Design the piston for an air cylinder with a 16 H7 bore, double acting up to 10 bar. Switches outside must sense it magnetically.

The caps' inner faces are 65.5 mm apart and the stroke is 50 mm. A 2 mm cushion ring snaps onto each end of the piston. It has an 8 mm bore in a lip 0.6 mm thick, and opens to 9.6 mm beyond. At the worst knock it is squeezed by 0.65 mm.

It carries these bought rings: a seal 16 x 11 x 2.3, a split magnet 13.5 x 8.5 x 3, and a split guide band 5 mm wide with a 1 mm wall. The rod is 6 mm thick, ends flat, and has an M3 thread 6.5 mm deep and an O-ring 0.9 to 2.0 mm from its end. It is held with 2 kN of preload against a knock of 1 kN.

Two thousand a year.

Length comes first: 65.5 - 50 - 2 × 2 = 11.5 mm between the cushion faces.

That is too short for three rings side by side with the rod seat, so the band bridges the magnet. It rests on two shoulders of 13.95 mm, and the magnet lies in its own groove between them. Aluminium does not shunt the magnet's field. The piston is turned from 6061-T6 bar, with rod seat and ring grooves in one chucking so that they run true.

Each end has a hub with an 8 mm neck and a 9 mm bead, behind which the cushion's lip snaps. The hub is 1.2 mm high. A fully squeezed cushion is still 1.35 mm thick, so metal never meets the cap.

The rod sits 3.2 mm deep on a flat floor, which covers its O-ring. An M3 screw from the rear has its head sunk 3.8 mm. Its 2 kN puts about 42 MPa on the core under the magnet.

The part in build123d (millimetres):

```python
"""Piston."""

from build123d import *

CLEAR = {3: 3.4, 4: 4.3, 5: 5.5, 6: 6.6}  # ISO 273 clearance holes, M4 of the fine series
LEAD = 0.3  # lead-in of seats and spigots
STROKE = 50
REAR_STOP, FRONT_STOP = 10, 75.5  # the caps' inner faces
CUSHION_T = 2
HUB_D, HUB_H, HUB_NECK, HUB_BEAD_D, HUB_EDGE = 8, 1.2, 0.7, 9, 0.2  # the cushion's lip snaps behind the bead
PISTON_Y = REAR_STOP + CUSHION_T
PISTON_D, PISTON_L = 15.6, FRONT_STOP - CUSHION_T - STROKE - PISTON_Y
SEAL_AT = 1.6
SEAL_GROOVE_W = 2.8
SEAL_GROOVE_D = 11
BAND_AT = 5.4
BAND_L = 5
BAND_SEAT_D = 13.95
MAGNET_BORE = 8.5
MAGNET_L = 3
GROOVE_PLAY = 0.1
MAGNET_AT, MAGNET_GROOVE_W, BAND_GROOVE_W = BAND_AT + (BAND_L - MAGNET_L) / 2, MAGNET_L + GROOVE_PLAY, BAND_L + GROOVE_PLAY
PISTON_SINK_D, PISTON_SINK_H, ROD_SEAT = 6, 3.8, 3.2
ROD_D = 6


def turned(profile):
    """Revolves a half section, given as (diameter, z), about z."""
    with BuildPart() as body:
        with BuildSketch(Plane.XZ):
            Polygon(*[(d / 2, z) for d, z in profile], align=None)
        revolve(axis=Axis.Z)
    return body.part


def groove(rim, root, at, width, *inner):
    return [(rim, at), (root, at), *inner, (root, at + width), (rim, at + width)]
rear, front = -HUB_H, PISTON_L + HUB_H
grooves = [*groove(PISTON_D, SEAL_GROOVE_D, SEAL_AT, SEAL_GROOVE_W),
           *groove(PISTON_D, BAND_SEAT_D, BAND_AT, BAND_GROOVE_W, *groove(BAND_SEAT_D, MAGNET_BORE, MAGNET_AT, MAGNET_GROOVE_W))]
hub = [(PISTON_D, -LEAD), (PISTON_D - 2 * LEAD, 0), (HUB_D, 0), (HUB_D, HUB_NECK), (HUB_BEAD_D, HUB_NECK), (HUB_BEAD_D, HUB_H - HUB_EDGE), (HUB_BEAD_D - 2 * HUB_EDGE, HUB_H)]

result = turned([(PISTON_SINK_D, rear), *[(d, -z) for d, z in reversed(hub)], *grooves, *[(d, PISTON_L + z) for d, z in hub],
               (ROD_D + 2 * LEAD, front), (ROD_D, front - LEAD), (ROD_D, front - ROD_SEAT), (CLEAR[3], front - ROD_SEAT),
               (CLEAR[3], rear + PISTON_SINK_H), (PISTON_SINK_D, rear + PISTON_SINK_H)])
```
